An ultrasonic range finder has to look forward from the top of a robot's nose, and this part holds it upright there; we need one a year. The sensor board is 45 x 20 mm, with two 16 mm cans, 12 mm tall and 26 mm apart, a 10.5 x 4 mm crystal 3.5 mm tall between them and 7 mm above their centreline, and M2 holes at all four corners, 20.5 mm out and 8 mm up or down from the centre. Its four-pin header sits on the back at the middle of the lower edge, 8.7 mm below the centre, with the pins pointing backward. The robot's deck is 5 mm thick, with two 3.4 mm holes 10 mm apart, reached only from below. Nothing may stand in front of the cans, and the load is no more than a knock from a hand.

I put the board behind a 3 mm face and let the cans look out through it, 9 mm proud, so the holder can't block the sound. The face is a rounded plate, 62 x 32 mm. Its two 17 mm windows are joined by a 14 mm high waist, and a slot above clears the crystal. Two 2.4 mm holes take the board's M2 screws. The header's solder joints stand about 1 mm off the board, 8.7 mm below the cans' centreline, and the waist reaches only 7 mm down. A solid face there would keep the board from lying flat, so a second 12 x 5 mm slot, centred 8 mm below the centreline, clears them.

The foot is 28 mm wide, 10 mm deep and 8 mm high, and lifts the cans' centreline to 24 mm above the deck. Two 2.3 mm pilot holes take 2.9 x 13 mm tapping screws from below. They reach 8 mm past the deck, about 5.4 mm of it at full thread behind the point, so no nut is needed on top. A 4 mm gusset stiffens the corner where a knock would bend the face back, and it ends 2 mm under the board.

For a single piece I print it in PETG, lying on its front. The foot then grows straight up and nothing needs support.

The model, in build123d:

```python
"""Ranger holder. Drawn face up, its front on z = 0: turn it over to print. y is up on the robot, from the deck's top; the foot points toward -z."""

from build123d import *

M2_CLEAR = 2.4
CAN_PITCH = 26
RANGER_HOLES = [(-20.5, -8), (20.5, 8)]
HOLDER_L = 62
HOLDER_H = 32
HOLDER_T = 3
HOLDER_WINDOW_D, HOLDER_WAIST = 17, 14
FOOT_W, FOOT_L, FOOT_H = 28, 10, 8
FOOT_SCREWS, FOOT_PILOT = [(-5, 6), (5, 6)], 2.3
GUSSET = 4  # behind the neck
RANGER_Z = FOOT_H + HOLDER_H / 2

with BuildPart() as holder:
    with BuildSketch():
        with Locations((0, RANGER_Z)):
            SlotOverall(HOLDER_L, HOLDER_H)
            Rectangle(CAN_PITCH, HOLDER_WAIST, mode=Mode.SUBTRACT)
            with GridLocations(CAN_PITCH, 0, 2, 1):
                Circle(HOLDER_WINDOW_D / 2, mode=Mode.SUBTRACT)
            with Locations((0, HOLDER_WAIST / 2)):
                SlotOverall(12, 5, mode=Mode.SUBTRACT)  # clears the crystal
            with Locations((0, -8)):
                SlotOverall(12, 5, mode=Mode.SUBTRACT)  # clears the header's solder joints
            with Locations(*RANGER_HOLES):
                Circle(M2_CLEAR / 2, mode=Mode.SUBTRACT)
    extrude(amount=-HOLDER_T)
    with BuildSketch():
        Rectangle(FOOT_W, FOOT_H, align=(Align.CENTER, Align.MIN))
    extrude(amount=-FOOT_L)
    with BuildSketch(Plane.YZ):
        Polygon((FOOT_H, -HOLDER_T), (FOOT_H, -HOLDER_T - GUSSET), (FOOT_H + GUSSET, -HOLDER_T), align=None)
    extrude(amount=FOOT_W / 2, both=True)
    with BuildSketch(Plane.XZ):
        with Locations(*[(x, -y) for x, y in FOOT_SCREWS]):
            Circle(FOOT_PILOT / 2)
    extrude(amount=-FOOT_H - GUSSET, mode=Mode.SUBTRACT)

result = holder.part
```
